The front of a crawler's camera needs a wall that closes its housing, carries four LEDs and seals five panes. Coordinates are from the optical axis, in mm.

- **Housing behind:** 56 × 58, with its own O-ring round a 38 × 46 room, and M3 threads at (±24.5, ±9.5). The zoom camera's nose is 27 across and stands 3 out of it; its glass is 22 across.
- **LEDs:** 7 across and 6 long, at (±15.5, ±19), wired from behind.
- **Panes in front:** one of 32 on the axis and one of 14 over each LED, all 3 thick. A separate frame presses them on, with M2.5 screws at (±21, 0) and (0, ±22).

The gas inside reaches 1 bar, with sewage outside. The wall must come off with the frame still on it. Stray light spoils the picture. 150 a year.

Five seals on one face call for a flat, stiff plate, so it is milled from 6061-T6 and anodised black against stray light. It has the housing's outline and is 8 mm thick.

From behind, a recess 28 mm across and 4 deep takes the camera's nose with 1 mm to spare. In front of it the opening is 24 mm, wider than the camera's glass.

The LEDs sit in pockets 6.2 mm deep, which leaves 1.8 mm of metal behind them to draw off heat, with a 3 mm hole for the wires. Each pane has its own O-ring groove, for 2 mm cord round the lens and 1.5 mm round the LEDs. More than 2.5 mm of land stays between grooves.

The M3 heads sink into open notches at the sides, down to 5 mm of metal, so they end level with the face. The M2.5 threads are blind, so no gas can leak along them.

The model, in build123d:

```python
"""Lens bezel."""

from functools import cache
from math import radians, tan
from build123d import *

PITCH = {2: 0.4, 2.5: 0.45, 3: 0.5, 4: 0.7, 5: 0.8, 6: 1, 8: 1.25}  # ISO 261, coarse
CLEARANCE = {2: 2.4, 2.5: 2.9, 3: 3.4, 4: 4.5, 5: 5.5, 6: 6.6}  # ISO 273
HEAD_D = {2: 3.8, 2.5: 4.5, 3: 5.5, 4: 7, 5: 8.5, 6: 10}  # ISO 4762
GROOVE = {1.5: (2, 1.15), 2: (2.7, 1.5)}  # O-ring cord: width and depth of its groove
DRILL_POINT = tan(radians(20)) / 2  # length of a 140 degree point, by the drill's diameter
PLAY = 0.1
SHELL_W = 56
SHELL_H = 58
LENS_BEZEL_T, LENS_BEZEL_SEAT, LENS_ROOM, LENS_OPENING = 8, 5, (28, 4), 24  # the zoom camera's nose reaches into the bezel
LENS_ORING = 26.5
LED_ORING = 9
HEAD_LED = (7, 6)
LENS_BEZEL_SCREWS = [(sx * 24.5, sz * 9.5) for sx in (1, -1) for sz in (1, -1)]
LENS_FRAME_SCREWS = [spot for s in (1, -1) for spot in ((s * 21, 0), (0, s * 22))]
HEAD_LEDS = [(sx * 15.5, sz * 19) for sx in (1, -1) for sz in (1, -1)]
UP = (0, 0, 1)
DOWN = (0, 0, -1)


def section(*corners):
    """Half section of a turned piece from (diameter, z) corners; a third number chamfers that corner."""
    spots, points = [Vector(c[0] / 2, c[1]) for c in corners], []
    for k, corner in enumerate(corners):
        beside = (spots[k - 1], spots[(k + 1) % len(spots)])
        points += [spots[k] + (p - spots[k]).normalized() * corner[2] for p in beside] if len(corner) > 2 else [spots[k]]
    with BuildSketch(Plane.XZ) as sketch:
        Polygon(*points, align=None)
    return sketch.sketch


def sink(points, out, *corners):
    """Holes of one section, in a face that looks towards out."""
    with BuildPart() as tool:
        revolve(section((0, 0), *corners), Axis.Z)
    with Locations(*[Plane(p, z_dir=out) for p in points]):
        add(tool.part, mode=Mode.SUBTRACT)


def drilled(points, out, d, depth):
    sink(points, out, (d, 0), (d, -depth), (0, -depth))


def blind(d, depth, core, beyond):
    """Corners of a hole that is tapped or reamed to depth, and drilled beyond."""
    return (d, -depth), (core, -depth), (core, -depth - beyond), (0, -depth - beyond - core * DRILL_POINT)


def tapped(points, out, d, depth):
    sink(points, out, (d, 0), *blind(d, depth, round(d - PITCH[d], 1), 3 * PITCH[d]))


def notches(plane, points, size, d, centre=(0, 0)):
    """Counterbores for cap screws that run out through the nearest edge of a plate of that size."""
    width = HEAD_D[d] + 1
    with BuildSketch(plane) as sketch:
        for x, y in points:
            dx, dy = x - centre[0], y - centre[1]
            sideways = size[0] / 2 - abs(dx) < size[1] / 2 - abs(dy)
            way = Vector(dx / abs(dx), 0) if sideways else Vector(0, dy / abs(dy))
            with Locations(Vector(x, y) + way * width):
                SlotCenterToCenter(2 * width, width, rotation=0 if sideways else 90)
    return sketch.sketch


def outline(width, height, radius, grow=0):
    """A rounded rectangle, a slot or a circle, grown all round."""
    with BuildSketch() as sketch:
        if 2 * radius < min(width, height):
            RectangleRounded(width + 2 * grow, height + 2 * grow, radius + grow)
        elif width > height:
            SlotOverall(width + 2 * grow, height + 2 * grow)
        else:
            Circle(radius + grow)
    return sketch.sketch


def stadium(length, width):
    return length, width, width / 2


def seal_groove(plane, room, cord):
    """An O-ring groove in the plane, 1 mm outside the room (width, height, corner radius) that it seals."""
    width, depth = GROOVE[cord]
    with BuildSketch(plane) as sketch:
        add(outline(*room, 1 + width))
        add(outline(*room, 1), mode=Mode.SUBTRACT)
    extrude(sketch.sketch, -depth, mode=Mode.SUBTRACT)


def inside_of(bore, cord):
    """The round room that an O-ring of that bore seals."""
    d = bore + cord - GROOVE[cord][0] - 2
    return stadium(d, d)


@cache
def make_lens_bezel():
    """It closes the shell. The LEDs lie in its pockets, and its front has an O-ring's groove for each of the five windows."""
    top, leds = LENS_BEZEL_T, [(x, y, LENS_BEZEL_T) for x, y in HEAD_LEDS]
    with BuildPart() as bezel:
        extrude(outline(SHELL_W, SHELL_H, 2), top)
        drilled([(0, 0, top)], UP, LENS_OPENING, top)
        drilled([(0, 0, 0)], DOWN, *LENS_ROOM)
        seal_groove(Plane.XY.offset(top), inside_of(LENS_ORING, 2), 2)
        drilled(leds, UP, HEAD_LED[0] + PLAY, HEAD_LED[1] + 0.2)
        drilled(leds, UP, 3, top)
        for led in leds:
            seal_groove(Plane(led), inside_of(LED_ORING, 1.5), 1.5)
        tapped([(x, y, top) for x, y in LENS_FRAME_SCREWS], UP, 2.5, 4.8)
        extrude(notches(Plane.XY.offset(LENS_BEZEL_SEAT), LENS_BEZEL_SCREWS, (SHELL_W, SHELL_H), 3), top, mode=Mode.SUBTRACT)
        drilled([(x, y, 0) for x, y in LENS_BEZEL_SCREWS], DOWN, CLEARANCE[3], top)
    return bezel.part


result = make_lens_bezel()
```
